- Body of a servo motor: holds the stator, joins both end shields and sheds heat to still air. Datum: front end face and shaft axis; length 413 mm.
- Stator: steel, 170.26 ±0.06 across, from 95 to 365 mm, with back notches 7 wide and 3.5 deep at 210° and 330°. Must stay tight at 100 °C under 230 N m.
- Shields: spigots 171.92 across, 12 long, with O-rings. M8 screws enter up to 17 mm: front at (±79, ±58) and (±58, ±79), rear at (±79, ±58).
- Terminal box: flat foot 71 square, 95 above the axis, centred at 345. M4 screws at ±24 enter 7.5 mm. Leads pass a 34 x 26 opening centred at 361.
- M12 mounting bolts at (±76, ±76) are fitted from behind.
- Two M8 lifting eyes, 13 mm shanks; motor 70 kg at most.
- 3,000 a year.

The section hardly changes over 413 mm, so I extrude it in 6063-T6, with fins beside a flat middle panel on each face. The box sits on the top panel.

The corners step in to ledges at 63.5 mm, which leaves 12.5 mm from each mounting bolt's axis. The lifting eyes screw into the two upper ledges.

The bore is turned right through to 169.95 H7, and the 172 mm registers at the ends are turned too. At 170 H7 only 0.16 mm of the stator's oversize would remain at worst, against 0.156 mm of extra growth in the aluminium at 100 °C. Ribs in the stator's notches could take the torque when the grip fades, but they would rule out the bore's fit. An extrusion misses H7, a band of 0.04 mm, by several tenths, and no boring tool can turn past ribs.

So the grip alone holds the stator. With the bore at 169.95 H7, at least 0.21 mm of oversize remains cold and 0.054 mm at 100 °C. That presses with about 2 MPa and, at a friction of 0.1, holds some 2,400 N m against the 230 N m needed. At the most, 0.37 mm, the wall carries no more than 150 MPa, and 6063-T6 yields at 160 MPa or above. Nothing in the bore sets the stator's angle, so the shrinking fixture must hold it by its notches.

The shields' M8 threads are 19 mm deep, over twice their diameter, as aluminium threads should be. They leave only 1.5 mm of wall to the ledges. The lead opening also cuts the wall over the stator's last 17 mm, so that spot needs a test after shrinking.

CAD program (FreeCAD, mm):

```python
"""Housing."""

import math

import FreeCAD as App
import Part
from FreeCAD import Vector

LEAD_IN = 0.5
PITCH = {3: 0.5, 4: 0.7, 5: 0.8, 6: 1, 8: 1.25, 10: 1.5, 12: 1.75}
CORE_DRILL = {3: 2.5, 4: 3.3, 5: 4.2, 6: 5, 8: 6.8, 10: 8.5, 12: 10.2}
FLANGE_T = 17
TIE_NEAR, TIE_FAR, TIE_THREAD, TIE_DEPTH = 58, 79, 8, 19  # shield screws, from the two centre lines
REGISTER_D = 172
REGISTER_L = 12
HOUSING, HOUSING_L = 190, 413
LEDGE, LEDGE_R, FIN_R = 63.5, 10, 1
TOP_GROOVES = ((35.5, 40.5, 88.5), (46, 52, 84), (55, 60.5, 85))  # from, to, floor
SIDE_GROOVES = ((35.5, 40.5, 88.5), (46, 52, 88.5), (55, 60.5, 88.5))  # floors
BORE_D = 169.95  # H7, turned right through; its grip alone keeps the stator from turning
EYE_Y, EYE_STATIONS, EYE_THREAD, EYE_DEPTH = 82, (74, 318), 8, 14.5
EYE_PLACES = ((-EYE_Y, EYE_STATIONS[0]), (EYE_Y, EYE_STATIONS[1]))
WINDOW_L, WINDOW_W, WINDOW_R, WINDOW_SHIFT = 26, 34, 6.5, 16  # for the leads, behind the box's middle
BOX_AT = 362
BOX_SCREW_PITCH, BOX_THREAD, BOX_DEPTH = 48, 4, 8.5


def tan(degrees):
    return math.tan(math.radians(degrees))


def square_of(pitch):
    return [(u * pitch / 2, v * pitch / 2) for u, v in ((1, 1), (-1, 1), (-1, -1), (1, -1))]


REAR_TIES = [(u * TIE_FAR, v * TIE_NEAR) for u, v in square_of(2)]
BLANK_TIES = [(u * TIE_NEAR, v * TIE_FAR) for u, v in square_of(2)]
FRONT_TIES = REAR_TIES + BLANK_TIES


def outline(corners):
    """A face on z = 0 through square corners (x, y, radius), each one rounded."""
    points = [Vector(x, y, 0) for x, y, r in corners]
    count = len(points)
    arcs = []
    for i, (x, y, radius) in enumerate(corners):
        corner = points[i]
        back = (points[i - 1] - corner).normalize()
        ahead = (points[(i + 1) % count] - corner).normalize()
        middle = corner + (back + ahead) * (radius * (1 - math.sqrt(0.5)))
        arcs.append((corner + back * radius, middle, corner + ahead * radius))
    edges = []
    for i, (start, middle, end) in enumerate(arcs):
        edges.append(Part.Arc(start, middle, end).toShape())
        edges.append(Part.LineSegment(end, arcs[(i + 1) % count][0]).toShape())
    return Part.Face(Part.Wire(edges))


def drill_depth(size, depth):
    return depth + 2.5 * PITCH[size]


def drilled(d, depth):
    """A blind hole with its drill point, down from z = 0."""
    point = d / 2 / tan(59)
    hole = Part.makeCylinder(d / 2, depth, Vector(0, 0, -depth))
    return hole.fuse(Part.makeCone(0, d / 2, point, Vector(0, 0, -depth - point)))


def tapped(size, depth, place):
    """A blind tapped hole, down from z = 0 of its place."""
    thread = Part.makeCylinder(size / 2, depth, Vector(0, 0, -depth))
    hole = thread.fuse(drilled(CORE_DRILL[size], drill_depth(size, depth)))
    return hole.transformed(place.toMatrix())


def housing_corners():
    """The extrusion's outside, anticlockwise, as (x, y, radius)."""
    half = HOUSING / 2

    def half_face(grooves):
        run = []
        for start, end, floor in grooves:
            root = (end - start) / 2 - 0.3
            run += [(half, start, FIN_R), (floor, start, root), (floor, end, root), (half, end, FIN_R)]
        return run + [(half, LEDGE, FIN_R)]

    quarter = half_face(SIDE_GROOVES) + [(LEDGE, LEDGE, LEDGE_R)] + [(y, x, r) for x, y, r in reversed(half_face(TOP_GROOVES))]
    upper = quarter + [(-x, y, r) for x, y, r in reversed(quarter)]
    return upper + [(-x, -y, r) for x, y, r in upper]


def turned(x, y, z, angle):
    return App.Placement(Vector(x, y, z), App.Rotation(Vector(1, 0, 0), angle))


def facing_up(x, y, z):
    return turned(x, y, z, -90)


housing = outline(housing_corners()).extrude(Vector(0, 0, HOUSING_L))
housing = housing.cut(Part.makeCylinder(BORE_D / 2, HOUSING_L))

lead_in = Part.makeCone(REGISTER_D / 2 + LEAD_IN, REGISTER_D / 2, 3 * LEAD_IN)
register = lead_in.fuse(Part.makeCylinder(REGISTER_D / 2, REGISTER_L + 1 - 3 * LEAD_IN, Vector(0, 0, 3 * LEAD_IN)))
housing = housing.cut(register)
housing = housing.cut(register.rotated(Vector(0, 0, HOUSING_L / 2), Vector(1, 0, 0), 180))

window_depth = HOUSING / 8
window_z = BOX_AT + WINDOW_SHIFT - FLANGE_T
window = Part.makeBox(WINDOW_W, window_depth, WINDOW_L,
                      Vector(-WINDOW_W / 2, HOUSING / 2 - window_depth, window_z - WINDOW_L / 2))
window = window.makeFillet(WINDOW_R, [e for e in window.Edges if e.BoundBox.YLength > 1])
housing = housing.cut(window)

holes = [tapped(TIE_THREAD, TIE_DEPTH, turned(x, y, 0, 180)) for x, y in FRONT_TIES]
holes += [tapped(TIE_THREAD, TIE_DEPTH, turned(x, y, HOUSING_L, 0)) for x, y in REAR_TIES]
holes += [tapped(BOX_THREAD, BOX_DEPTH, facing_up(x, HOUSING / 2, BOX_AT - FLANGE_T + z))
          for x, z in square_of(BOX_SCREW_PITCH)]
holes += [tapped(EYE_THREAD, EYE_DEPTH, facing_up(x, LEDGE, station - FLANGE_T)) for x, station in EYE_PLACES]
housing = housing.cut(holes)

result = housing
Part.show(result)
```
